A 200 mm wire spool turns on the side of a welding robot, and its wire is live during welding. This part keeps hands, spatter and dust off the spool's rim, while the operator can still see how much wire is left and take the spool off from the open side. Measured from the mounting face, the spool lies between 27 and 82 mm; the wire leaves it upward, about 105 mm behind the axis and 45 mm from the face. The spindle holds the part down with a boss 43.8 mm across and 2 mm long under a 60 mm shoulder. Two M8 screw heads, 13 mm across, stand on the face 69 mm below the axis, one 46 mm in front of it and one 4 mm behind, and a shelf 132 mm above the axis limits the size. We need 300 a year.

It has to be clear and take knocks, so I choose polycarbonate. A dish can be vacuum-formed over one raised tool, which suits 300 a year; an injection mould would not.

The dish is 252 mm across, 6 mm short of the shelf, and leaves over 20 mm round the spool. At 86 mm deep it ends 4 mm past the spool's outer face. The wall leans by 3° so that it comes off the tool, and a 12 mm radius at the floor keeps the sheet from thinning too far there. The floor stays 2 mm, as the spindle needs, and the sides draw down to 1.4 mm.

After forming, the holes are milled: 44 mm for the spindle, two of 15 mm for the screw heads, and a closed window in the wall, where the wire leaves. The window stops 18 mm short of the open edge, so a stiff rim runs all the way round.

With a quarter of the wall cut away from the rear to the top, the wire would be easier to thread, but the opening would be about 175 mm wide and 70 mm high, and a hand would reach the live wire through it. From a full spool to an empty one, the wire crosses the wall only between about 34° and 44° up from the rear, and 38 to 60 mm above the face. So the window runs from 30° to 48° and from 30 to 68 mm above the face. That is 38 mm each way, which stops a hand at the knuckles; the wire's end is threaded through it when the spool is changed. Its corners have a 6 mm radius, as a knock could start a crack at a sharp one. Fingers still fit through the window, and through the 20 mm round the spool on the open side, so I ask the designer of the robot's fenced cell for a gate that also cuts the welding current when it opens.

The model, in CadQuery:

```python
"""Spool guard. The mounting face is z = 0 and the spool's axis is z; x points to the rear and y up. SPOOL and SPOOL_PAD_HOLES count from the robot's own origin, to the rear and up."""

import cadquery as cq

SPOOL_PAD_HOLES = [(68, 184), (118, 184)]
SPOOL = (114, 253)
GUARD_D, GUARD_DEPTH, GUARD_WALL, GUARD_SIDE, GUARD_ROUND = 252, 86, 2, 1.4, 12
WIRE_WINDOW, WINDOW_ROUND, WINDOW_TURN = (-19, 30, 19, 68), 6, 39  # where the wire leaves: the window's corners, across and above the face, their radius, and its middle's angle up from the rear
GUARD_HOLES = [(y - SPOOL[0], z - SPOOL[1]) for y, z in SPOOL_PAD_HOLES]
SPINDLE_HOLE_D, SCREW_HEAD_ROOM_D = 44, 15


def guard_shell(floor, side):
    r = GUARD_D / 2 - side
    return (
        cq.Workplane("XZ")
        .polyline([(0, floor), (r - 4.5, floor), (r, GUARD_DEPTH), (0, GUARD_DEPTH)])
        .close()
        .revolve(360, (0, 0, 0), (0, 1, 0))
        .faces("<Z")
        .edges("%CIRCLE")
        .fillet(GUARD_ROUND - floor)
    )


u0, v0, u1, v1 = WIRE_WINDOW
window = (
    cq.Workplane("YZ")
    .center((u0 + u1) / 2, (v0 + v1) / 2)
    .rect(u1 - u0, v1 - v0)
    .extrude(GUARD_D / 2)
    .edges("|X")
    .fillet(WINDOW_ROUND)
    .rotate((0, 0, 0), (0, 0, 1), WINDOW_TURN)
)

# spindle hole and room for screw heads
holes = (
    cq.Workplane("XY", origin=(0, 0, -0.3))
    .circle(SPINDLE_HOLE_D / 2)
    .pushPoints(GUARD_HOLES)
    .circle(SCREW_HEAD_ROOM_D / 2)
    .extrude(GUARD_WALL + 1.3)
)

result = guard_shell(0, 0).cut(guard_shell(GUARD_WALL, GUARD_SIDE)).cut(window).cut(holes)
```
